- Closes the open underside of a circuit breaker's hollow steel beam between its two supports. It comes off for access to the rods inside.
- Datum: middle of the beam's underside. x runs along the beam, y across it.
- The opening is 240 mm wide. Flat lips border it from y = ±120 to ±156 mm, where the bend into the beam's sides begins.
- The lips hold M6 nuts at x = ±353 and ±1060 mm, y = ±140 mm.
- The supports are bolted against the same underside, from x = ±1105 mm outward.
- A cabinet's back wall stands at y = -165 mm and reaches below the beam, so the cover is brought in from the rear and held overhead.
- It carries only its own weight. It keeps out birds and hands; gaps up to 8 mm are allowed.
- Outdoors, -30 to +40 °C; 300 a year.

Someone holds this cover overhead while starting the screws, so weight decides the material. At 2200 x 310 x 1.21 mm it weighs 2.2 kg in aluminium; the same sheet in steel would weigh 6.5 kg. It is a flat blank of 5052-H32, cut by laser and painted.

The length stops 5 mm short of each support's seat, because a sheet caught under a support would tilt the breaker. The width laps each lip by 35 mm and ends 1 mm before the bend, so the cover lies flat.

There are fourteen 6.6 mm holes, seven a side. Eight match the M6 nuts that the lips hold; the beam's designer is asked for six more M6 nuts, at x = 0 and ±707 mm, y = ±140 mm. On the eight alone, with screws 707 mm apart, the sheet would sag under its own weight. As a strip over three spans that is 0.0069 x 0.0099 N/mm x 707⁴ / (70,000 x 46) = 5 mm, inside the 8 mm allowed.

Heat would break that limit. Fitted at 0 °C and warmed to 40 °C, each such span of aluminium grows 0.000011 x 40 x 707 = 0.31 mm more than the steel beam. The tight screws hold its ends, so it would bow down by 2/π x √(707 x 0.31) = 9.4 mm and miss the 8 mm by 1.4 mm. The six further screws halve the spans to 353 mm. Even from -30 to +40 °C these grow only 0.000011 x 70 x 353 = 0.27 mm more than the beam and bow by 2/π x √(353 x 0.27) = 6.2 mm; their own weight adds 0.3 mm at most. So the cover needs no folded edge or gasket.

The model, in build123d:

```python
"""Middle floor cover."""

from build123d import *

BEAM_L = 4480
BEAM_W = 330
CLEAR = {4: 4.5, 5: 5.5, 6: 6.6, 8: 9, 10: 11, 12: 13.5, 16: 17.5, 20: 22, 24: 26}  # clearance holes
END_COVER_T = 1.9
FLOOR_COVER_T = 1.21
BEAM_END = BEAM_L / 2 - END_COVER_T
LEG_PITCH = 2530
LEG_SEAT_L = 320
LEG_IN, LEG_OUT = (LEG_PITCH - LEG_SEAT_L) / 2, (LEG_PITCH + LEG_SEAT_L) / 2
TRAY_X = 1555
TRAY_L = 250
COVER_SCREW_Y = BEAM_W / 2 - 25
FLOOR_COVERS = {"left": (-BEAM_END, -LEG_OUT - 5, 2), "middle": (5 - LEG_IN, LEG_IN - 5, 7), "right": (TRAY_X + TRAY_L / 2 + 2, BEAM_END, 2)}  # from, to, screws a side
UP = (Align.CENTER, Align.CENTER, Align.MIN)
CUT = Mode.SUBTRACT


def rounded(length, width, radius, centre=(0, 0), z=0, rim=0):
    """A rectangle with round corners; with rim, a frame of that width."""
    with BuildSketch(Plane.XY.offset(z)) as sketch:
        with Locations(centre):
            RectangleRounded(length, width, radius)
            if rim:
                RectangleRounded(length - 2 * rim, width - 2 * rim, max(radius - rim, 0.5), mode=CUT)
    return sketch.sketch


def rounds(d, z0, z1, places=((0, 0),), on=Plane.XY, mode=Mode.ADD):
    """Round bosses between two heights over a plane."""
    with Locations(*[on.location * Pos(x, y, min(z0, z1)) for x, y in places]):
        Cylinder(d / 2, abs(z1 - z0), align=UP, mode=mode)


def holes(d, z0, z1, places=((0, 0),), on=Plane.XY):
    rounds(d, z0, z1, places, on, CUT)


def about(origin, points):
    return [(x - origin[0], y - origin[1], *rest) for x, y, *rest in points]


def cover_screws(start, end, count):
    return [(start + 40 + k * (end - start - 80) / (count - 1), s * COVER_SCREW_Y) for k in range(count) for s in (-1, 1)]


def floor_cover(start, end, count):
    with BuildPart() as part:
        extrude(rounded(end - start, BEAM_W - 20, 5), -FLOOR_COVER_T)
        holes(CLEAR[6], -FLOOR_COVER_T, 0, about(((start + end) / 2, 0), cover_screws(start, end, count)))
    return part.part


result = floor_cover(*FLOOR_COVERS['middle'])
```
